This is the fixed magnetic pole of a small pilot valve in a pneumatic terminal; it also holds a soft seat insert (2.48 mm wide, 2.0 mm high, outlet at mid-height) and guides a 1.17 mm needle with a 0.8 mm neck. From the housing's top face, its pocket is 7.6 mm wide to 2.9 mm deep and 5.6 mm wide to 6.5 mm, with supply air entering at the bottom through a 2 x 1 mm O-ring on a floor 7.2 mm deep, the outlet lane opening below 4.9 mm and the exhaust lane between 2.0 and 2.9 mm, parted by 4 x 1 and 6 x 1 mm O-rings. Above that face it passes 3.1 mm holes in case and bobbin and a 3.06 mm hole in the yoke, to meet an armature that rests 8.24 mm up, moves down 0.2 mm and must be held with 0.37 N at 8 bar; 220,000 a year.

Pole, needle guide and seat holder have to share one axis, so one turned piece does all three. Ferritic stainless 430, annealed, carries the flux and needs no plating, which would alter the close bore.

The pole is 3.0 mm wide, with 5.9 mm² left round the bore. Holding 0.37 N takes √(2 x 1.26e-6 x 0.37 / 5.9e-6) = 0.4 T, far from saturation. Its face stands 8.0 mm up, so 0.04 mm stays open after the stroke and the armature doesn't stick.

The 1.2 mm bore guides the needle over its upper 9.8 mm. Its 0.015 mm gap all round also throttles exhaust air on its way to the coil. Below, the bore opens to 1.4 mm, so exhaust passes the needle's neck to a 0.7 mm cross hole between the two outer rings. A second cross hole serves the insert's outlet.

The insert presses into a 2.4 mm pocket. The foot ends 6.4 mm deep and squeezes the supply ring to 0.8 mm.

The model, in FreeCAD:

```python
"""Core. Its close bore guides the needle, which keeps the armature off the yoke and the exhaust out of the coil.

z points up, and z = 0 lies 11 mm below the housing's top face.
"""

import FreeCAD as App
import Part
from FreeCAD import Vector

GROOVE_W = 1.3
LEAD_L, LEAD_H = 0.3, 0.1  # lead-in of 18 degrees for an O-ring
FLOOR_H = 11
SEAT_Z = 4.6
OUTLET_Z = 5.6
VENT_SEAT_Z = 6.6
SEAT_D = 2.4
CORE_D, CORE_BORE, CORE_RELIEF, POLE_Z = 3, 1.2, 1.4, 19
CORE_FOOT_D, CORE_RIM_D, CORE_RIM = 5.4, 7.4, (9.2, FLOOR_H - GROOVE_W)
FOOT_ROOT, FOOT_RING_Z, CORE_ROOT, VENT_Z, CROSS_D = 4, 7.1, 6, 8.6, 0.7
UP = Vector(0, 0, 1)
BACK = Vector(0, 1, 0)


def rod(at, way, d, length):
    return Part.makeCylinder(d / 2, length, at, way)


def turned(*outline):
    """An outline of (diameter, z) revolved about z."""
    points = [Vector(d / 2, 0, z) for d, z in outline]
    profile = Part.Face(Part.makePolygon(points + points[:1]))
    return profile.revolve(Vector(0, 0, 0), UP, 360)


def groove(outside, root, z, width=GROOVE_W):
    return [(outside, z - width / 2), (root, z - width / 2), (root, z + width / 2), (outside, z + width / 2)]


def core_foot():
    """Under its lower ring lies the pilot's outlet; between its two rings the exhaust goes to its lane."""
    return [(CORE_FOOT_D - 0.4, SEAT_Z), (CORE_FOOT_D - 0.4, FOOT_RING_Z - GROOVE_W / 2), *groove(CORE_FOOT_D, FOOT_ROOT, FOOT_RING_Z)[1:],
            (CORE_FOOT_D, CORE_RIM[0]), *[(CORE_RIM_D, z) for z in CORE_RIM], (CORE_ROOT, CORE_RIM[1]),
            (CORE_ROOT, FLOOR_H - LEAD_L), (CORE_ROOT - 2 * LEAD_H, FLOOR_H)]


core = turned((CORE_BORE, SEAT_Z), *core_foot(), (CORE_D, FLOOR_H), (CORE_D, POLE_Z), (CORE_BORE, POLE_Z))
for d, top in ((SEAT_D, VENT_SEAT_Z), (CORE_RELIEF, CORE_RIM[0])):
    core = core.cut(rod(Vector(0, 0, 0), UP, d, top))
for z in (OUTLET_Z, VENT_Z):
    core = core.cut(rod(Vector(0, 0, z), BACK, CROSS_D, CORE_FOOT_D))

result = core.removeSplitter()
Part.show(result)
```
